A cupboard's back is made of upright solid boards, and this is the last one on the right, seen from the front. It closes the back and helps to keep the case from racking.

Measure up from the floor and rightward from the shoulder of the board beside it. That board is pine, 13 thick, and has a central tongue 4 thick and 8 long; it is held 39 mm from its shoulder. The cupboard's side has a rebate 13 deep, whose wall is at 176.5 and whose ledge is 13 wide. Level boards meet the front of the back: 20 thick with upper faces at 30, 845 and 1,980, and 16 thick at 500, 1,220 and 1,575. The back ends level with the highest.

Pine moves about 1.1% across the grain in a year. 120 needed yearly.

I use planed pine, 13 thick to suit the rebate, 1,980 long and 174 wide. That leaves 2 mm to swell at the tongue and 0.5 at the rebate's wall.

The left edge has a groove 8 deep and 4.5 wide. The tongue enters it by 6 and slides, and lips of just over 4 remain. The right edge is plain.

Nails hold it, not glue, because glue would stop it moving. A line of six bored 2 mm holes, 98 from the grooved edge, meets the middle of each level board. Eight more run down the rebate, 6 from the outer edge and 260 apart. The two lines are 70 apart, so the wood between them works only 0.8 mm in a year.

At the joint, this board's 98 mm and its neighbour's 39 mm move 1.5 mm together, within the 2 mm gap. The board is sawn to length, then grooved and bored on the router.

CAD program (FreeCAD, mm):

```python
"""Back board right.

It lies on its front face: x runs up from the floor, z toward the rear, and y rightward from the grooved edge,
which stands 2 mm to the right of the next board's shoulder.
"""

import FreeCAD as App
import Part
from FreeCAD import Vector

HEIGHT, WIDTH = 1990, 875
BOARD = 20  # sides, top, divider and bottom
SHELF = 16
BOTTOM_Z, DIVIDER_Z = 30, 845  # upper faces
TOP_Z = HEIGHT - 10
SHELF_ZS = (500, 1220, 1575)
SLIP = 0.5
BACK = 13
BACK_PITCH, BACK_BOARDS = 152, 4  # four whole boards between two edge boards
BACK_FIRST = 78  # left edge board
BACK_GAP = 2  # room to swell at each joint
BACK_REBATE = 13  # wide enough to nail into
TONGUE, TONGUE_L = 4, 8
BACK_NAIL = 2
EDGE_NAIL_INS = 60, 76  # nails into the level boards, this far from the left and the right edge board's outer edge,
REBATE_NAIL_IN, REBATE_NAIL_ZS = 6, range(85, HEIGHT, 260)  # and a line of them down the side's rebate
HOUSINGS = [(z, BOARD) for z in (BOTTOM_Z, DIVIDER_Z, TOP_Z)] + [(z, SHELF) for z in SHELF_ZS]
ROW_ZS = sorted(z - thick / 2 for z, thick in HOUSINGS)
BACK_W = WIDTH - 2 * (BOARD - BACK_REBATE + SLIP)
BACK_LAST = BACK_W + BACK_GAP - BACK_FIRST - BACK_BOARDS * BACK_PITCH


def edge_nails(row_y, rebate_y):
    return [(z, row_y) for z in ROW_ZS] + [(z, rebate_y) for z in REBATE_NAIL_ZS]


RIGHT_NAILS = edge_nails(BACK_LAST - BACK_GAP - EDGE_NAIL_INS[1], BACK_LAST - BACK_GAP - REBATE_NAIL_IN)

wide = BACK_LAST - BACK_GAP
groove = Part.makeBox(TOP_Z, TONGUE_L, TONGUE + SLIP, Vector(0, 0, (BACK - TONGUE - SLIP) / 2))
nails = [Part.makeCylinder(BACK_NAIL / 2, BACK, Vector(x, y, 0)) for x, y in RIGHT_NAILS]
board = Part.makeBox(TOP_Z, wide, BACK).cut([groove] + nails)

result = board
Part.show(result)
```
